The left half of a robot's upper back, from the screen housing round to the centre of the back. The arm turns on its side.

Datum: the shoulder axis and the robot's centre plane.
- Bearing housing: end face 195.5 mm from the centre plane, four M3 threads on a 60 mm circle, straight above, below, ahead of and behind the axis. A 46 mm flange, fixed to the shaft, stands outside it.
- Screen housing: rim 400 mm wide, leaning back 19°, 108 mm ahead of the axis.
- Neck: a vertical round opening of 134 mm, centred 25 mm ahead of the axis on the centre plane.
- Waist: rises through the underside, about 230 mm wide, its back 17 mm ahead of the axis; leave 2.5 mm round it.
- Seam support: M3 threads 9 mm from the centre plane, one on top 68 mm behind the axis, one on the back 52 mm above it.
- A collar hides the top; its 10 mm magnet sits 15 mm behind the axis, 80 mm out, on a second one, 10 mm across and 1.5 mm thick, that is glued flush into this cover.
- 60 a year.

The arm's flange is already in place when the cover goes on, so the cover must slide on sideways over it. That fixes the direction in which it is formed too: vacuum-formed ABS, 2.5 mm thick, drawn along the shoulder axis. Top, back and underside fall away 3° from the centre so that the shell releases.

On the side a low flat boss, 132 mm across, rises on a flared cone to 198 mm from the centre plane, so its inner face rests on the bearing housing. Its 48 mm hole clears the flange, and four 3.4 mm holes take the screws.

Along the centre the edge stops 0.5 mm short, leaving a 1 mm seam with the other half. The two seam screws are countersunk, so the collar can lie over them. Openings for neck, waist and magnet are cut after forming. A groove 1.6 mm wide and 0.6 deep crosses the underside.

CAD program (build123d, mm):

```python
"""Back cover left.

It is drawn in the screen's frame, not from the shoulder axis: the origin is the middle of the screen housing's lower front edge,
x runs back from the glass and z up along it, 19 degrees off upright. The robot's left is -y. The shoulder axis lies at x = 170.1, z = 835.9.
"""

import functools
import math
from build123d import *

RIGHT = 1
FRONT, REAR = -1, 1
CLEAR = {3: 3.4, 4: 4.5, 5: 5.5, 6: 6.6, 8: 9}  # clearance holes for metric screws
DRESS = [
    (-271, 5, 296, 5, 262, 2.9, 2.3),
    (-268, 110, 296, 110, 260, 2.9, 2.3),
    (-255, 230, 286, 230, 247, 2.8, 2.25),
    (-238, 350, 260, 370, 231, 2.7, 2.2),
    (-222, 450, 219, 520, 208, 2.6, 2.15),
    (-210, 515, 176, 655, 187, 2.5, 2.15),
    (-200, 555, 138, 762, 171, 2.4, 2.1),
    (-182, 590, 121, 797, 158, 2.3, 2.1),
    (-142, 680, 105, 862, 138, 2.3, 2.1),
    (-103, 820, 100, 940, 123, 2.3, 2.1),
    (-70, 960, 100, 1010, 116, 2.3, 2.1),
    (-53, 1036, 100, 1062, 114, 2.3, 2.1),
    (-39, 1112, 100, 1112, 114, 2.3, 2.1),
]
SEAM_X, SEAM_GAP = 20, 1  # where front and rear shells meet, and the gap between formed shells
DRAFT = 3  # of the formed shells at their rims
WAIST_TOP = 1096
SCREEN_LEAN = 19
SCREEN = Location((-316, 0, 491), (0, SCREEN_LEAN, 0))
SCREEN_HALF, SCREEN_DEEP, CHEST_EDGE = 200, 68, 6  # widest at its rim
BACK_TAPER = 5
CHEST_WALL = 2.5
CHEST_TOP, CHEST_BACK = 1324, 258
BROW_R, NAPE_R, BACK_R, ARCH_R = 115, 95, 50, 70
BACK_LOW, BACK_SLOPE = 1180, 36  # where the underside leaves the back, and its slope
BACK_SEAM_X, BACK_SEAM_W, BACK_SEAM_DEEP = 195, 1.6, 0.6  # the seam across the underside
ARCH_DEPTH = 60  # the arch runs into the screen housing at an angle
CROWN = 3  # draft of the back covers
COLLAR_MAGNET, COLLAR_MAGNET_AT = (10, 1.5), (132, 80)
SHOULDER_X = 117
SHOULDER_Z = 1226
BOSS_Y, BOSS_R, BOSS_FLARE = 198, 66, 50  # the low boss that the shoulder turns on
BOSS_HOLE = 48
BOSS_PCD = 60
NECK_X = 92
NECK_HOLE = 134
WAIST_GAP = 2.5
SEAM_SCREW_Y = 9
SEAM_SCREW_X = 185
SEAM_SCREW_Z = 1278


def rounded(corners):
    """A flat face through corners (x, y, z, radius)."""
    face = Face(Wire.make_polygon([corner[:3] for corner in corners]))
    for *point, radius in corners:
        if radius:
            face = face.fillet_2d(radius, [face.vertices().sort_by_distance(point)[0]])
    return face


def block(x0, x1, y0, y1, z0, z1):
    """A box between two corners."""
    return Solid.make_box(abs(x1 - x0), abs(y1 - y0), abs(z1 - z0), Plane((min(x0, x1), min(y0, y1), min(z0, z1))))


def facing(point, way, x_dir=None):
    """A place at a point, with its z along way."""
    return Location(Plane(point, x_dir=x_dir, z_dir=way))


def tan(degrees):
    return math.tan(math.radians(degrees))


def polar(radius, degrees):
    return radius * math.cos(math.radians(degrees)), radius * math.sin(math.radians(degrees))


def blend(rows, count):
    """Rows at even steps, on curves that pass through the given ones and never overshoot them."""
    steps = [math.dist(a[:5], b[:5]) for a, b in zip(rows, rows[1:])]
    rates = [[(v - u) / h for u, v in zip(a, b)] for a, b, h in zip(rows, rows[1:], steps)]
    slopes = [rates[0], *([2 * p * q / (p + q) if p * q > 0 else 0 for p, q in zip(a, b)] for a, b in zip(rates, rates[1:])), rates[-1]]
    out = []
    for i in range(count):
        s, k = i * sum(steps) / (count - 1), 0
        while k < len(steps) - 1 and s > steps[k]:
            s, k = s - steps[k], k + 1
        t, h = s / steps[k], steps[k]
        out.append([(1 + 2 * t) * (1 - t) ** 2 * a + t * (1 - t) ** 2 * h * p + t * t * (3 - 2 * t) * b + t * t * (t - 1) * h * q for a, b, p, q in zip(rows[k], rows[k + 1], slopes[k], slopes[k + 1])])
    return out


def half_hoop(row, below, above, end, count=20):
    """Points round the front or rear half of one row, with one more past the seam at each side. At every height the seam is the widest place."""
    x0, z0, x1, z1, half, front, rear = row
    seam_z = lambda r: r[1] + (r[3] - r[1]) * (SEAM_X - r[0]) / (r[2] - r[0])
    lean = tan(DRAFT) - end * (z1 - z0) / (x1 - x0) * (above[4] - below[4]) / (seam_z(above) - seam_z(below))
    n, reach = (rear, x1 - SEAM_X) if end == REAR else (front, SEAM_X - x0)
    plan = []
    for k in range(count + 1):
        c, s = math.sin(math.pi * k / count), -math.cos(math.pi * k / count)
        r = (abs(c) ** n + abs(s) ** n) ** (-1 / n)
        plan.append((reach * r * c, (half - lean * reach * r * c * (1 - r * c / 2)) * r * s))
    past = max(plan[1][0], 16)
    plan = [(-past, -half - past * lean), *plan, (-past, half + past * lean)]
    return [Vector(SEAM_X + end * u, end * y, z0 + (z1 - z0) * (SEAM_X + end * u - x0) / (x1 - x0)) for u, y in plan]


@functools.cache
def dress(end, inset=0.0):
    """The front or rear half of skirt and waist as one solid, inset square to its skin. It runs on past the seam."""
    rows, wires = blend(DRESS, 30), []
    rings = [half_hoop(row, rows[max(i - 1, 0)], rows[min(i + 1, len(rows) - 1)], end) for i, row in enumerate(rows)]
    for i, ring in enumerate(rings):
        below, above, points = rings[max(i - 1, 0)], rings[min(i + 1, len(rings) - 1)], []
        up = (ring[len(ring) // 2] - ring[0]).cross(ring[-1] - ring[0])
        for k, point in enumerate(ring):
            along = ring[min(k + 1, len(ring) - 1)] - ring[max(k - 1, 0)]
            normal, level = along.cross(above[k] - below[k]).normalized(), along.cross(up).normalized()
            points.append(point - level * (inset / normal.dot(level)))
        wires.append(Wire([Edge.make_spline(points, parameters=list(range(len(points)))), Edge.make_line(points[-1], points[0])]))
    return Solid.make_loft(wires)


def in_screen(x, z):
    """Depth and height on the glass of a point in the side view."""
    point = (SCREEN.inverse() * Pos(x, 0, z)).position
    return point.X, point.Z


def crossing(a, b):
    """Where two lines meet; each is a point and the angle at which it runs."""
    (p, u), (q, v) = [(Vector(*point), Vector(*polar(1, angle))) for point, angle in (a, b)]
    return p + u * ((q - p).cross(v).Z / u.cross(v).Z)


def chest_section(y, inset, deep):
    """The chest's side profile at y; with deep, that of the screen housing alone. Top, back and underside fall away from the middle."""
    fall = inset + y * tan(CROWN)
    glass, top = ((inset, 0), 90), (in_screen(0, CHEST_TOP - fall), SCREEN_LEAN)
    if deep:
        lines, radii = [glass, top, ((deep, 0), 90), ((0, inset), -DRAFT)], [BROW_R - fall, 0, 0, 0]
    else:
        back = (in_screen(CHEST_BACK - fall, 0), 90 + SCREEN_LEAN)
        under = (in_screen(CHEST_BACK, BACK_LOW + fall * math.hypot(1, tan(BACK_SLOPE))), BACK_SLOPE + SCREEN_LEAN)
        lines = [glass, top, back, under, ((ARCH_DEPTH - inset, 0), 90), ((0, inset), 0)]
        radii = [BROW_R - fall, NAPE_R - fall, BACK_R - fall, ARCH_R + inset, 20 - inset, 20 - inset]
    return rounded([(p.X, y, p.Y, radius) for p, radius in zip(map(crossing, lines, lines[1:] + lines[:1]), radii)]).outer_wire()


def shoulder_place(y):
    """On the right shoulder's axis, in the screen's frame."""
    return SCREEN.inverse() * facing((SHOULDER_X, y, SHOULDER_Z), (0, 1, 0), (1, 0, 0))


@functools.cache
def chest(inset=0.0, deep=0):
    """The right half of the chest as one solid, running on past the middle."""
    side = Plane((SCREEN_DEEP, SCREEN_HALF - inset, 0), z_dir=(-tan(DRAFT) if deep else tan(BACK_TAPER), 1, 0))
    body = Solid.make_loft([chest_section(y, inset, deep) for y in (-16 - inset, SCREEN_HALF + 20)], ruled=True).split(side, Keep.BOTTOM)
    rim = min(body.faces(), key=lambda face: abs(side.to_local_coords(face.center()).Z)).edges()
    if deep:
        foot = body.edges().sort_by_distance((inset, 0, inset))[0]
        rim = [foot, *(edge for edge in rim if edge.center().X < deep - 1)]
    return body.fillet(CHEST_EDGE - inset, rim)


def back_body(inset):
    """The right half of the chest with its shoulder boss."""
    deep = 16
    radius = BOSS_R - inset * tan(BOSS_FLARE / 2)
    boss = Solid.make_cone(radius + deep / tan(BOSS_FLARE), radius, deep, Plane(shoulder_place(BOSS_Y - inset - deep)))
    return chest(inset) + boss.fillet(CHEST_EDGE - inset, boss.faces().filter_by(GeomType.PLANE).sort_by(SortBy.AREA)[0].edges())


@functools.cache
def waist_opening():
    """The hole for the waist in the chest's underside, seen from above: a face through points from the rear centre line to the front, and their mirror images."""
    points = []
    for angle in range(0, 181, 15):
        x = SEAM_X
        for _ in range(3):  # the underside slopes, so the height follows from the place
            z = min(BACK_LOW - (CHEST_BACK - x) * tan(BACK_SLOPE), WAIST_TOP)
            hits = dress(REAR if angle <= 90 else FRONT).find_intersection_points(Axis((SEAM_X, 0, z), (*polar(1, angle), 0)))
            point, normal = max(hits, key=lambda hit: (hit[0] - Vector(SEAM_X, 0, z)).dot(Vector(*polar(1, angle))))
            x = point.X
        points.append(Vector(point.X, point.Y) + Vector(normal.X, normal.Y).normalized() * WAIST_GAP)
    ring = [Vector(points[0].X, 0), *points[1:-1], Vector(points[-1].X, 0)]
    ring += [Vector(p.X, -p.Y) for p in ring[-2::-1]]
    return Face(Wire([Edge.make_three_point_arc(*ring[k : k + 3]) for k in range(0, len(ring) - 1, 2)]))


def magnet_seat(side):
    """On the top of the chest, under the collar."""
    x, y = COLLAR_MAGNET_AT
    return facing((x, side * y, CHEST_TOP - y * tan(CROWN)), (0, side * tan(CROWN), 1))


@functools.cache
def seam_screws(side):
    """On the back cover beside the centre seam, under the collar, in the screen's frame."""
    places = []
    for start, way in (((SEAM_SCREW_X, SEAM_SCREW_Y, SEAM_SCREW_Z - 60), (0, 0, 1)), ((NECK_X, SEAM_SCREW_Y, SEAM_SCREW_Z), (1, 0, 0))):
        ray = Axis(start, way).located(SCREEN.inverse())
        point, normal = max(chest().find_intersection_points(ray), key=lambda hit: hit[0].dot(ray.direction))
        places.append(facing((point.X, side * point.Y, point.Z), (normal.X, side * normal.Y, normal.Z)))
    return places


BACK_SEAM_Z = BACK_LOW - (CHEST_BACK - BACK_SEAM_X) * tan(BACK_SLOPE)
BACK_SEAM = Location((BACK_SEAM_X, 0, BACK_SEAM_Z), (0, 180 - BACK_SLOPE, 0)) * Rot(-CROWN, 0, 0)  # its y runs outward along the underside


@functools.cache
def make_back_cover_right():
    with BuildPart() as shell:
        add(back_body(0) & block(SCREEN_DEEP + SEAM_GAP, 500, SEAM_GAP / 2, 300, 0, 1000))
        add(back_body(CHEST_WALL), mode=Mode.SUBTRACT)
        with Locations(shoulder_place(BOSS_Y)):
            Cylinder(BOSS_HOLE / 2, 10, mode=Mode.SUBTRACT)
            with PolarLocations(BOSS_PCD / 2, 4):
                Cylinder(CLEAR[3] / 2, 10, mode=Mode.SUBTRACT)
        with Locations(SCREEN.inverse() * Pos(NECK_X, 0, CHEST_TOP)):
            Cylinder(NECK_HOLE / 2, 60, mode=Mode.SUBTRACT)
        with Locations(SCREEN.inverse() * magnet_seat(RIGHT)):
            Cylinder(COLLAR_MAGNET[0] / 2 + 0.05, 10, mode=Mode.SUBTRACT)
        with Locations(SCREEN.inverse() * BACK_SEAM):
            Box(BACK_SEAM_W, 2 * SCREEN_HALF, 2 * BACK_SEAM_DEEP, mode=Mode.SUBTRACT)
        with Locations(*seam_screws(RIGHT)):
            CounterSinkHole(CLEAR[3] / 2, CLEAR[3], CHEST_WALL + 1, 90)
        with BuildSketch(Plane(SCREEN.inverse() * Pos(0, 0, WAIST_TOP))):
            add(waist_opening())
        extrude(amount=-200, mode=Mode.SUBTRACT)
    return shell.part


with BuildPart() as shell:
    add(make_back_cover_right())
    mirror(about=Plane.XZ, mode=Mode.REPLACE)

result = shell.part
```
